This is the fixed foot of a six-axis robot arm, and the whole arm turns on it. Datum: floor z = 0, turning axis at the centre, front towards −x, in mm.

- Floor plate: four M16 on a 260 square; 8 mm pins at (−108, 141), (108, 141) and (141, −108).
- Reducer carrier: 176 across, seated at z = 170, held from below by nine M10 on a 140 circle, the first on +x. Its 6 mm clocking pin is at radius 70, −20°. An 80 mm tube flange hangs 5 below it; the cables rise through it.
- Connector plate: 196 × 150, centred at x = 292, z = 87, its top leaning 16° towards the arm.
- Two stop buffers: x = −197, z = 179, facing sideways, backs 22 apart. A crash puts 50 kN on one.
- The turning lug sweeps radii 172 to 245, down to z = 165. At zero it stands over +x, where a 6 mm gauge key lies in its notch, from radius 239 outward.
- Earth wire: an M5 screw, from below, into a bare face inside at radius 70, 60°, z = 140.

The arm tilts the base with up to 1,500 N m. Hose water must stay out. We need 500 a year.

The base must be stiff, take a 50 kN blow and leave room for cables, and its weight does no harm. Ductile iron, sand-cast with one core, suits that at 500 a year.

A cone with walls about 12 mm thick leads the tilting moment from the carrier down to a broad foot. A relief 7 mm deep leaves four corner pads about 58 mm square, so the base stands at its screws. It also makes room for a floor cover on eight M5 threads.

The carrier sits in a bore 3 mm deep over a web that is 22 mm thick under the screw heads. Its pin enters a radial slot, 6.02 by 9 mm, so the bore alone centres it.

The connector box has 9 mm walls and ends at z = 162, 3 mm under the sweeping lug. The stop lug is 22 mm thick, on a root that widens towards the cone. A full crash may just pass yield at the root's skin, which is to be tested.

The model, in build123d:

```python
"""Base."""

import math
from collections import defaultdict, namedtuple
from functools import cache
from build123d import *

Seat = namedtuple("Seat", "plane d floor top lead", defaults=[0])
Holes = namedtuple("Holes", "plane points d depth kind pitch", defaults=["drill", 0])
Reducer = namedtuple("Reducer", "od flange body depth pcd count screw out_d out_z out_pcd out_count out_screw")
X, Y, Z = Vector(1, 0, 0), Vector(0, 1, 0), Vector(0, 0, 1)
PITCH = {3: 0.5, 4: 0.7, 5: 0.8, 6: 1, 8: 1.25, 10: 1.5, 12: 1.75, 16: 2}


def facing(origin, out):
    """The plane through origin that looks along out."""
    return Plane(origin, x_dir=X if abs(Vector(out).X) < 1e-9 else Y, z_dir=out)


def polar(radius, angle):
    return radius * math.cos(math.radians(angle)), radius * math.sin(math.radians(angle))


def ring(pcd, count, start=0):
    return [polar(pcd / 2, start + 360 * k / count) for k in range(count)]


def grid(width, height, u=0, v=0):
    return [(u + a * width / 2, v + b * height / 2) for a, b in ((-1, -1), (1, -1), (1, 1), (-1, 1))]


def oblong(u0, u1, v0, v1, radius=0):
    return [(u0, v0, radius), (u1, v0, radius), (u1, v1, radius), (u0, v1, radius)]


def centred(width, height, radius, u=0, v=0):
    return [(*p, radius) for p in grid(width, height, u, v)]


def inset(points, by):
    """The outline moved inward."""
    spots = [Vector(*p[:2]) for p in points]
    sense = math.copysign(1, sum(spots[k - 1].cross(p).Z for k, p in enumerate(spots)))
    moved = []
    for k, here in enumerate(spots):
        a, b = (here - spots[k - 1]).normalized(), (spots[(k + 1) % len(spots)] - here).normalized()
        spot = here + Z.cross(a + b) * (sense * by / (1 + a.dot(b)))
        radius = points[k][2] if len(points[k]) > 2 else 0
        moved.append((spot.X, spot.Y, radius and max(radius - by * math.copysign(1, sense * a.cross(b).Z), 1)))
    return moved


def spot(holes, d, height):
    return holes._replace(d=d, depth=height, kind="spot")


def notch(face, radius, angle, depth=4):
    """The floor and the depth of a zero notch that runs outward from radius."""
    return Plane(face.location * Rot(0, 0, angle) * Pos(radius + NOTCH[1] / 2, 0, -depth)), depth


def dowel_slot(face, unit):
    """The floor of the slot for a carrier's pin, midway between two of its screws; x points outward."""
    return Plane(face.location * Rot(0, 0, -180 / unit.out_count) * Pos(unit.out_pcd / 2, 0, -DOWEL_DEPTH))


NOTCH = (6, 16)  # width and length; at its zero, a gauge key of 6 lies in the notches on both sides of a joint
DRAFT = 1.2
STOCK = 2.5
LEAD = 0.5
TOP, UNDER, FAR, NEAR, REAR = [facing((0, 0, 0), way) for way in (Z, -Z, Y, -Y, X)]
REDUCER_1 = Reducer(222, 24, 192, 17, 208, 8, 8, 176, 49, 140, 9, 10)  # hollow cycloidal
DOWEL_DEPTH = 6.5
DOWEL_SLIP = 6.02
DOWEL_SLOT = (DOWEL_SLIP, 9)  # width and length; the carrier's pin clocks it in this radial slot, so the bore alone centres it
FOOT, FOOT_TOP, FOOT_RELIEF, RELIEF_WIDTH, BASE_TOP = 304, 23, 7, 188, 170
CONE, CONE_BLEND = [(0, -6), (305, -6), (200, 158, 20), (200, 180), (0, 180)], [(0, 10), (302, 10), (302, 19), (287, 22, 14), (274, 36), (0, 36)]
CONE_ROOM = [(0, -45), (200, -35), (220, -8), (220, 25), (258, 27, 5), (184, 144, 6), (86, 146), (86, 182), (78, 205), (0, 210)]
BOX_HALF, BOX_LOW, BOX_HIGH, BOX_WALL, BOX_FLANGE, BACK_SLOPE = 102, 12, 162, 9, 14, 16
BACK = facing((292, 0, 87), X.rotate(Axis.Y, -BACK_SLOPE))
BACK_OPENING = (164, 112)
STOP_1_RADIUS, STOP_1_Z, BASE_LUG_HALF = 197, 179, 11  # both lugs bear the 50 kN with which the buffer stops the loaded arm and its drive from full speed
BASE_LUG = [(-150, 148), (-218, 161, 7), (-218, 194, 6), (-168, 194, 8), (-150, 176)]
LUG_ROOT = [(-90, 100), (-150, 143, 30), (-174, 151, 5), (-174, 193, 5), (-164, 193, 10), (-128, 166, 20), (-90, 166)]
LUG_ROOT_PLAN = [(-190, -14), (-80, -36), (-80, 36), (-190, 14)]
ANCHORS = Holes(TOP.offset(18), grid(260, 260), 18, 18)
BASE_PINS = Holes(TOP.offset(FOOT_TOP), [(-108, 141), (141, -108), (108, 141)], 8, FOOT_TOP, "ream")  # locate the base on its plate
BASE_SEATS = [Seat(TOP, 206, BASE_TOP + 3, BASE_TOP + 9), Seat(TOP, REDUCER_1.out_d, BASE_TOP, BASE_TOP + 3, LEAD)]
BASE_BOLTS = Holes(UNDER.offset(-148), ring(REDUCER_1.out_pcd, REDUCER_1.out_count), 11, 22)
BASE_SLOT = dowel_slot(TOP.offset(BASE_TOP), REDUCER_1)
BASE_EARTH = Holes(facing((*polar(REDUCER_1.out_pcd / 2, 60), 140), -Z), [(0, 0)], 5, 10, "tap")  # on a bare boss over the floor cover
FLOOR_TAPS = Holes(UNDER.offset(-FOOT_RELIEF), ring(236, 8, 22.5), 5, 9, "tap")
BACK_TAPS = Holes(BACK, grid(181, 80) + grid(110, 132), 5, 9, "tap")
BASE_BUFFERS = [Holes(facing((-STOP_1_RADIUS, side * BASE_LUG_HALF, STOP_1_Z), side * Y), ring(20, 2), 4, 9, "tap") for side in (-1, 1)]
NOTCH_1_RADIUS = 239
BASE_NOTCH = notch(TOP.offset(BOX_HIGH), NOTCH_1_RADIUS, 0, 3)  # under the turning lug at its zero
DECK = 301
ANCHOR_SPOTS = spot(ANCHORS, 32, 8)
BASE_SPOTS = spot(BASE_BOLTS, 18, 6)
EARTH_SPOT = spot(BASE_EARTH, 22, 4)


def corners(points):
    """An outline as (point, radius of the arc that leads there); the radius is positive counter-clockwise, and 0 for a line."""
    path = []
    for k, (u, v, *corner) in enumerate(points):
        here, size = Vector(u, v), corner[0] if corner else 0
        if size:
            a, b = [(Vector(*points[(k + step) % len(points)][:2]) - here).normalized() for step in (-1, 1)]
            back = size / math.tan(math.radians(a.get_angle(b) / 2)) if size > 0 else -size
            path += [(here + a * back, 0), (here + b * back, math.copysign(max(size, 0), b.cross(a).Z))]
        else:
            path.append((here, 0))
    return [step for k, step in enumerate(path) if (step[0] - path[k - 1][0]).length > 1e-6]


def outline(points, plane=Plane.XY):
    path, edges = corners(points), []
    for k, (end, radius) in enumerate(path):
        start = path[k - 1][0]
        if radius:
            bulge = radius - math.copysign(math.sqrt(radius ** 2 - (end - start).length ** 2 / 4), radius)
            edges.append(Edge.make_three_point_arc(start, (start + end) / 2 + (end - start).normalized().cross(Z) * bulge, end))
        else:
            edges.append(Edge.make_line(start, end))
    return plane * Face(Wire(edges))


def stepped(points, steps, plane=Plane.XY):
    """A loft through one outline at several (height, inset)."""
    return Solid.make_loft([outline(inset(points, by), plane.offset(height)).outer_wire() for height, by in steps], ruled=True)


def drafted(points, y0, y1, edge=0, parting=0, draft=DRAFT):
    """An (x, z) outline drawn from y0 to y1, widest at the parting, its end faces rounded by edge."""
    levels = sorted({y0, y1, min(max(parting, y0), y1)})
    solid = stepped(points, [(-y, abs(y - parting) * math.tan(math.radians(draft))) for y in levels], Plane.XZ)
    ends = [e for face in solid.faces().filter_by(Plane.XZ) if abs(face.center().Y - parting) > 1e-3 for e in face.edges()]
    return solid.fillet(edge, ends) if edge else solid


def turned(profile, plane=Plane.XY):
    return plane * Solid.revolve(outline([(d / 2, *rest) for d, *rest in profile], Plane.XZ), 360, Axis.Z)


def sleeve(bore, outside, z0, z1, corner=0, plane=Plane.XY):
    return turned([(bore, z0), (outside, z0, corner), (outside, z1, corner), (bore, z1)], plane)


def creases(solid):
    """The edges where two faces meet at more than 30 degrees."""
    normals = defaultdict(list)
    for face in solid.faces():
        for edge in face.edges():
            normals[edge].append(face.normal_at(edge @ 0.5))
    return [edge for edge, pair in normals.items() if len(pair) == 2 and pair[0].get_angle(pair[1]) > 30]


def blended(first, second, radius):
    """Two bodies joined, with a fillet where they meet."""
    both = (first + second).solid()
    return both.fillet(radius, [e for e in creases(both) if all(body.shell().distance_to(e @ 0.5) < 1e-3 for body in (first, second))]).solid()


def pilot(holes):
    """Diameter and depth of the drill that goes before a tap or reamer."""
    if holes.kind == "tap":
        pitch = holes.pitch or PITCH[holes.d]
        return round(holes.d - pitch + 0.01, 1), holes.depth + 3 * pitch
    return (round(holes.d - 0.2, 1), holes.depth + 1) if holes.kind == "ream" else (holes.d, holes.depth + 0.5)


def cut_holes(*patterns):
    tools = []
    for holes in patterns:
        d, depth = pilot(holes)
        if holes.kind == "spot":
            tool = sleeve(0, holes.d, 0, holes.depth)
        else:
            step = [(d, -holes.depth), (holes.d, -holes.depth)] if d < holes.d else []
            tool = turned([(0, -depth - d / 2 * math.tan(math.radians(20))), (d, -depth), *step, (holes.d, 0.5), (0, 0.5)])
        tools += [holes.plane.location * Pos(*point) * tool for point in holes.points]
    add(tools, mode=Mode.SUBTRACT)


def cut_seats(*seats):
    for s in seats:
        mouth = [(s.d, s.top - s.lead), (s.d + 2 * s.lead, s.top)] if s.lead else [(s.d, s.top)]
        add(turned([(0, s.floor), (s.d, s.floor), *mouth, (0, s.top)], s.plane), mode=Mode.SUBTRACT)


def cut_notches(*notches):
    for floor, depth in notches:
        extrude(outline(centred(NOTCH[1], NOTCH[0], NOTCH[0] / 2), floor), amount=depth + 0.5, mode=Mode.SUBTRACT)


def cut_dowel_slot(floor):
    width, length = DOWEL_SLOT
    extrude(outline(centred(length, width, width / 2), floor), amount=DOWEL_DEPTH + 0.5, mode=Mode.SUBTRACT)


def on_back(up, out):
    """(x, z) of a point up the base's sloping back, and out from it."""
    point = BACK.from_local_coords((0, up, out))
    return point.X, point.Z


def box_line(front, wall, out, radius):
    low, high = [on_back((z - BACK.origin.Z - out * BACK.z_dir.Z) / BACK.y_dir.Z, out) for z in (BOX_LOW + wall, BOX_HIGH - wall)]
    return [(front, low[1], radius), (*low, radius), (*high, radius), (front, high[1], 40)]


@cache
def base_casting():
    foot = drafted(oblong(-FOOT / 2 - 2, FOOT / 2 + 2, -6, FOOT_TOP, 7), -FOOT / 2, FOOT / 2, 3)
    cone = (turned(CONE) & drafted(oblong(-FOOT, FOOT, 0, BASE_TOP + 8), -FOOT / 2, FOOT / 2)).solid()
    root = (drafted(LUG_ROOT, -40, 40) & Solid.extrude(outline(LUG_ROOT_PLAN), Z * DECK)).solid()
    with BuildPart() as casting:
        add([blended(cone, root.fillet(3, creases(root)), 5), drafted(BASE_LUG, -BASE_LUG_HALF, BASE_LUG_HALF, 1)])
        add([foot, turned(CONE_BLEND), drafted(box_line(5, 0, 4, 9), -BOX_HALF, BOX_HALF, 6)])
    return casting.part


@cache
def base_cores():
    width, height = BACK_OPENING
    mouth = [(*on_back(up, out), 6) for out, up in grid(64, height, 8)]
    room = drafted(box_line(30, BOX_WALL, -BOX_FLANGE, 9), BOX_WALL - BOX_HALF, BOX_HALF - BOX_WALL, 5)
    boss = turned([(0, -10), (22, -10), (18, STOCK), (0, STOCK)], BASE_EARTH.plane)
    return [turned(CONE_ROOM) + (room - sleeve(0, 176, 143, BASE_TOP, 4)) + drafted(mouth, -width / 2, width / 2) - boss]


with BuildPart() as base:
    add(base_casting())
    add(base_cores(), mode=Mode.SUBTRACT)
    split(bisect_by=Plane.XY)
    split(bisect_by=BACK, keep=Keep.BOTTOM)
    with BuildSketch():  # it stands on four corner pads
        Rectangle(2 * FOOT, RELIEF_WIDTH)
        Rectangle(RELIEF_WIDTH, 2 * FOOT)
    extrude(amount=FOOT_RELIEF, mode=Mode.SUBTRACT)
    cut_seats(*BASE_SEATS)
    cut_holes(ANCHOR_SPOTS, BASE_SPOTS, EARTH_SPOT)
    cut_holes(ANCHORS, BASE_PINS, BASE_BOLTS, BASE_EARTH, FLOOR_TAPS, BACK_TAPS, *BASE_BUFFERS)
    cut_dowel_slot(BASE_SLOT)
    cut_notches(BASE_NOTCH)

result = base.part
```
